The runway beams of a palletizing gantry are 200 mm square tubes with an 8 mm wall and 16 mm outer corners. This part closes a beam's end and takes the cross tie that holds the two runways at their distance. From the centre of the beam's end, the tie's foot is a 130 × 160 × 10 mm plate centred 15 mm lower, with four M10 × 20 screws on 90 × 128 mm. The tie may pull or push with 2.5 kN. The beam is heated after welding to relieve its stresses, so its air must get out then, but dust should stay out in use. The shop needs 160 a year.

Since the screws come from outside and nobody can hold a nut inside a closed beam, the plate itself has to carry the threads. It is laser-cut from 12 mm S235. The M10 × 20 screws use 10 mm in the tie's foot and 10 mm in the plate, one diameter of thread, without standing out behind it.

The outline repeats the tube, 200 mm square with 16 mm corners, so that one weld runs round the end. The four M10 holes are tapped after welding, which keeps heat and spatter out of the threads.

A 12 mm hole in the middle lets the hot air out during welding and stress relief. The tie's foot reaches from 95 mm below the centre to 65 mm above it, so it covers the hole once it is screwed on, and no plug is needed.

CAD program (CadQuery, mm):

```python
"""Runway end plate."""

import cadquery as cq

BEAM_W, BEAM_H, BEAM_WALL = 200, 200, 8  # columns, runways and bridge
HALF = BEAM_W / 2
RUNWAY_TOP, RUNWAY_END, RUNWAY_VENT = 2200, 12, 12
TIE_Z = 2085
TIE_PLATE_SCREWS = (90, 128)

plate = (
    cq.Workplane("XY")
    .box(BEAM_W, BEAM_H, RUNWAY_END, centered=(True, True, False))
    .edges("|Z")
    .fillet(2 * BEAM_WALL)
    .faces(">Z")
    .workplane(origin=(0, TIE_Z - RUNWAY_TOP + HALF, 0))
    .rarray(*TIE_PLATE_SCREWS, 2, 2)
    .hole(10)
    .faces(">Z")
    .workplane(origin=(0, 0, 0))
    .hole(RUNWAY_VENT)  # vents the beam while it is welded and stress-relieved; the tie covers it
)

result = plate
```
